At its tail, a towing tractor needs a cover round the back and both rear flanks that comes off backward for service. Take the frame's back face as datum. The frame is 996 mm wide, and its top plate has corners of 6 mm radius. The side covers, 2 mm thick on the frame's flanks, end 362 ahead of the datum. Their band runs from 265 to 600 above the ground and should continue here. M6 threads in each flank lie 50 and 330 ahead of the datum, at heights of 300 and 565, with a few tenths of weld scatter. A hitch plate is bolted to the back below this cover, up to a height of 260. The hitch pin stands 59 behind the datum and reaches up to 300; it lifts out by hand once its clip is off. Hands meet the edges whenever carts are coupled. The yearly number is 60.

One sheet bent to a U covers three sides without a seam at the corners, and slides on from behind. The hitch pin must be out for this, on and off, since it stands 35 mm above the cover's lower edge. I use 2 mm DC01, to stand flush with the side covers, laser cut and bent twice.

The inside radius of 6 mm matches the top plate's corners, so the sheet lies against back and flanks together. Outside, it measures 1,000 across. Each leg ends 360 ahead of the frame's back, which leaves a 2 mm gap to the side cover. The height of 335 continues the band and clears the hitch plate by 5 mm.

All eight screws go into the flanks, and the back stays plain. The holes are 7.5 mm for M6, since both the bends and the welded frame vary.

Edges are broken by 0.3 mm on the flat blank before bending, and powder coat follows.

The model, in CadQuery:

```python
"""Rear panel. y runs backward, with the frame's back face at y = 1490; z = 0 is the cover's lower edge, 265 above the ground."""

import cadquery as cq

half_width = 500
skin = 2
cover_hole = 7.5  # for M6, with room for the weldment's scatter
edge_break = 0.3  # on the cut edges, since hands meet them
band_low = 265
band_high = 600
hood_front = 1130
rear_corner_radius = 8
panel_screw_z = (300, 565)
rear_screw_y = (1160, 1440)
tail_thick = 10
tail_y = 1480
tail_back = tail_y + tail_thick


def rounded_block(half_x, back, radius):
    """A block from the hood's front to the given back, with its rear corners rounded."""
    return (
        cq.Workplane("XY", origin=(0, hood_front, 0))
        .box(2 * half_x, back - hood_front, band_high - band_low, centered=(True, False, False))
        .edges("|Z and >Y")
        .fillet(radius)
    )


holes = (
    cq.Workplane("YZ")
    .pushPoints([(y, z - band_low) for y in rear_screw_y for z in panel_screw_z])
    .circle(cover_hole / 2)
    .extrude(half_width, both=True)
)

panel = (
    rounded_block(half_width, tail_back + skin, rear_corner_radius)
    .cut(rounded_block(half_width - skin, tail_back, rear_corner_radius - skin))
    .cut(holes)
)

# the square edges on both sides of the sheet, without the short ones across its thickness
result = panel.edges("(<Z or >Z or <Y or %CIRCLE) and (not (|X and <Y))").chamfer(edge_break)
```
